The neutral must reach the bypass switch from the input bus, and also a removable jumper that runs up beside that switch. One conductor should serve all three joints.

From the bus bolt, x right and y up, with the bus and switch seats in one plane:

- **Bus tab:** M8 at (0, 0), 25 mm wide, behind the conductor.
- **Switch terminal:** M10 at (-15, 61), in a slot 36.7 mm wide. The case's lower edge is at y = 48, and its cover stands 13 mm above the bolt.
- **Jumper:** 30 mm wide, M8 at (-59.5, 30), lying on the front. Nobody can reach behind to hold a nut.
- **Next phase:** a 25 mm bar 35 mm to the right at the bus, moving left with the neutral.

Current is 289 A, at most 2.5 A/mm² away from bolt holes. Bare bars keep 8 mm of air. The panel hangs indoors at up to 40 °C, and we build 600 a year.

Two seats in one plane and a jumper on the front allow one flat piece with a side arm, which saves a bolted joint in the neutral. It is laser-cut from 5 mm ETP copper, deburred and tinned.

From the bus it starts 25 mm wide, which leaves 10 mm to the next phase and carries 289 / 125 = 2.3 A/mm². It then shifts 15 mm left and widens to 30 mm for the switch terminal. It ends 12.5 mm past that bolt, 0.5 mm short of the cover.

The arm is 30 mm wide, so it carries 1.9 A/mm². It runs from y = 15 to 45 and so passes 3 mm under the switch case, out to the jumper's line.

The jumper hole is reamed to 10.5 mm for an M8 clinch nut pressed in from behind. The jumper can then be fitted or removed from the front alone. The other two holes are plain, 9 and 11 mm.

The model, in build123d:

```python
"""Bypass neutral riser. From the input bus to the bypass switch, with an arm for the jumper."""

import math
from build123d import *

UNIT_PITCH, MAIN_PITCH = 35, 45
CASE_LENGTH = 170
TERMINAL_AT = 72
UNIT_ROW = 330
MAIN_ROW = 610
BYPASS_U = 62
PHASES = ("N", "L1", "L2", "L3")
BAR_THICK = 5
BAR_WIDE = 30
BAR_NARROW = 25
BAR_CORNER = 2.5
LAP_END = 12.5  # from a bolt to the bar's end
BUS_PITCH = 25
BUS_FIRST = 12
BUS_LEVEL = {"L3": (0, 1), "N": (1, 1), "L2": (2, -1), "L1": (3, -1)}  # place in the stack, and whether its tabs point up or down
SPREAD = (494, 521)  # the risers go from one pole pitch to the other
SPRING_PIN = (3, 5, 12)
JUMPER_U, JUMPER_ENDS = -50, (507, 715)
CLEARANCE = {3.5: 4, 4: 4.5, 4.2: 4.8, 5: 5.5, 6: 6.6, 8: 9, 10: 11}
CLINCH = {4: (5.4, 7.9, 2), 5: (6.4, 8.7, 2), 6: (8.7, 11, 4), 8: (10.5, 12.7, 5.5)}  # hole, body, height
BAR_HOLE = CLEARANCE | {"nut": CLINCH[8][0], "pin": SPRING_PIN[1]}  # where bars lap, the rear one has a clinch nut M8


def spaced(count, pitch, middle=0):
    return [middle + (k - (count - 1) / 2) * pitch for k in range(count)]


def column(phase, pitch, middle=0):
    return spaced(len(PHASES), pitch, middle)[PHASES.index(phase)]


def bus_height(row, phase):
    return row + CASE_LENGTH / 2 + BUS_FIRST + BUS_LEVEL[phase][0] * BUS_PITCH


def lap_height(row, phase):
    return bus_height(row, phase) + BUS_LEVEL[phase][1] * BUS_PITCH


def outline(points, radius=0):
    """A polygon whose corners are rounded: all by one radius, or each by its own."""
    radii = radius if isinstance(radius, list) else [radius] * len(points)
    leftward = sum(a[0] * b[1] - a[1] * b[0] for a, b in zip(points, points[1:] + points[:1])) > 0
    with BuildSketch(mode=Mode.PRIVATE) as shape:
        Polygon(*(points if leftward else points[::-1]), align=None)
        for r in sorted(set(radii) - {0}):
            corners = [p for p, own in zip(points, radii) if own == r]
            fillet([v for v in shape.vertices() if any(math.dist((v.X, v.Y), p) < 1e-6 for p in corners)], r)
    return shape.sketch


def flat(shape, thick, holes=()):
    """A flat piece on z = 0 with round holes (x, y, diameter)."""
    with BuildPart() as piece:
        with BuildSketch():
            add(shape)
            for x, y, d in holes:
                with Locations((x, y)):
                    Circle(d / 2, mode=Mode.SUBTRACT)
        extrude(amount=thick)
    return piece.part


def riser_edges(phase, low, high):
    """The right and the left edge of a bar that spreads from one pole pitch to the other, each from below."""
    under, over = column(phase, UNIT_PITCH), column(phase, MAIN_PITCH)
    return [[(under + side * BAR_NARROW / 2, h) for h in (low, SPREAD[0])] + [(over + side * BAR_WIDE / 2, h) for h in (SPREAD[1], high)] for side in (1, -1)]


def lapped_bar(phase, points, holes):
    """A riser from its outline and holes (u, height, thread) among its four columns; the origin is the hole for its bus bar."""
    u0, h0 = column(phase, UNIT_PITCH), lap_height(UNIT_ROW, phase)
    shape = outline([(u - u0, h - h0) for u, h in points], BAR_CORNER)
    return flat(shape, BAR_THICK, [(u - u0, h - h0, BAR_HOLE[thread]) for u, h, thread in holes + [(u0, h0, 8)]])


high, jumper = MAIN_ROW - TERMINAL_AT, JUMPER_U - BYPASS_U
right, left = riser_edges("N", lap_height(UNIT_ROW, "N") - LAP_END, high + LAP_END)
under, over = spaced(2, BAR_WIDE, JUMPER_ENDS[0])
arm = [(left[3][0], over), (jumper - LAP_END, over), (jumper - LAP_END, under), (left[0][0], under)]

result = lapped_bar("N", right + [left[3]] + arm + [left[0]], [(column("N", MAIN_PITCH), high, 10), (jumper, JUMPER_ENDS[0], "nut")])
```
